This small gear sits on a servomotor's shaft in a robot's wrist and drives the wheel that turns the load.

Datum: the motor's flange face, z along the shaft.

- Shaft: 32 mm, from a shoulder at z = 9 to its end at z = 42. The key is 10 mm wide, its top 19 mm from the axis. M10 thread in the end.
- A washer, 40 mm across and 4 mm thick, and an M10 screw hold the gear against the shoulder.
- Wheel: module 2, 95 teeth, 20°, not shifted, 128 mm away, its face from z = 31 to z = 49.
- The gear goes in with the motor, through a 130 mm bore.
- 50 Nm peak, 4,200 rpm, both directions.
- 0.06 mm of play off its teeth; flanks can't be ground.
- Gear oil.
- 400 a year.

Centre distance less the wheel's pitch radius leaves 128 - 95 = 33 mm, so 33 teeth of module 2. The tips measure 70 mm and pass the 130 mm bore easily.

The wheel's face ends at z = 49, but the shaft stops at 42, so the teeth must reach past its end. They run from 29 to 52, overlapping the wheel at both sides. A 41 mm recess inside them takes the washer, which bears on the gear at z = 43, 1 mm beyond the shaft, and so really clamps it. The recess leaves 10 mm of steel under the tooth roots. Behind the teeth, a 54 mm hub reaches back to the shoulder, with nearly 8 mm over the keyway.

The gear is tempered 42CrMo4, turned and finish-hobbed. Only the teeth are hardened, by induction, so that the unground flanks stay true. The bore is ground for the shaft.

The model, in CadQuery:

```python
"""Flange pinion."""

import math
import cadquery as cq

SHAFT = 32
SHAFT_LENGTH = 42
KEY = 10
KEY_TOP = 19
SHAFT_SHOULDER = 9
KEY_PLAY = 0.3
MODULE = 2
PINION = 33
HUB_D = 54
TEETH_FROM = 29
TEETH_TO = 52
BACKLASH = 0.06


def polar(r, angle):
    return r * math.cos(math.radians(angle)), r * math.sin(math.radians(angle))


def teeth(module, count, start, end):
    """Involute teeth, 20 degrees, one tooth on +x."""
    pitch_r = module * count / 2
    base_r, tip_r, root_r = pitch_r * math.cos(math.radians(20)), pitch_r + module, pitch_r - 1.25 * module

    def half_angle(r):
        unrolled = [math.tan(a) - a for a in (math.radians(20), math.acos(min(base_r / r, 1)))]
        return math.degrees((math.pi * module / 2 - BACKLASH) / (2 * pitch_r) + unrolled[0] - unrolled[1])

    flank = [base_r + (tip_r - base_r) * share for share in (0, 0.1, 0.3, 0.6, 1)]
    root_angle = half_angle(base_r)
    profile = cq.Workplane("XY", origin=(0, 0, start)).moveTo(*polar(root_r, -root_angle))
    for k in range(count):
        middle = k * 360 / count
        profile = (
            profile
            .lineTo(*polar(base_r, middle - root_angle))
            .spline([polar(r, middle - half_angle(r)) for r in flank[1:]], includeCurrent=True)
            .threePointArc(polar(tip_r, middle), polar(tip_r, middle + half_angle(tip_r)))
            .spline([polar(r, middle + half_angle(r)) for r in flank[-2::-1]], includeCurrent=True)
            .lineTo(*polar(root_r, middle + root_angle))
            .threePointArc(
                polar(root_r, middle + 180 / count),
                polar(root_r, middle + 360 / count - root_angle),
            )
        )
    return profile.close().extrude(end - start)


seat = SHAFT_LENGTH + 1
bore_r = SHAFT / 2
recess_r = bore_r + 4.5

hub = (
    cq.Workplane("XY", origin=(0, 0, SHAFT_SHOULDER))
    .circle(HUB_D / 2)
    .extrude(TEETH_FROM - SHAFT_SHOULDER)
    .faces("<Z")
    .edges()
    .chamfer(0.5)
)

bore = (
    cq.Workplane("XZ")
    .polyline([
        (0, SHAFT_SHOULDER),
        (bore_r + 0.5, SHAFT_SHOULDER),
        (bore_r, SHAFT_SHOULDER + 0.5),
        (bore_r, seat - 0.5),
        (bore_r + 0.5, seat),
        (recess_r, seat),
        (recess_r, TEETH_TO - 0.5),
        (recess_r + 0.5, TEETH_TO),
        (0, TEETH_TO),
    ])
    .close()
    .revolve(360, (0, 0), (0, 1))
)

# DIN 6885
keyway = (
    cq.Workplane("XY", origin=(0, 0, SHAFT_SHOULDER - 1))
    .box(KEY_TOP + KEY_PLAY, KEY, TEETH_TO - SHAFT_SHOULDER + 2, centered=(False, True, False))
)

result = teeth(MODULE, PINION, TEETH_FROM, TEETH_TO).union(hub).cut(bore).cut(keyway)
```
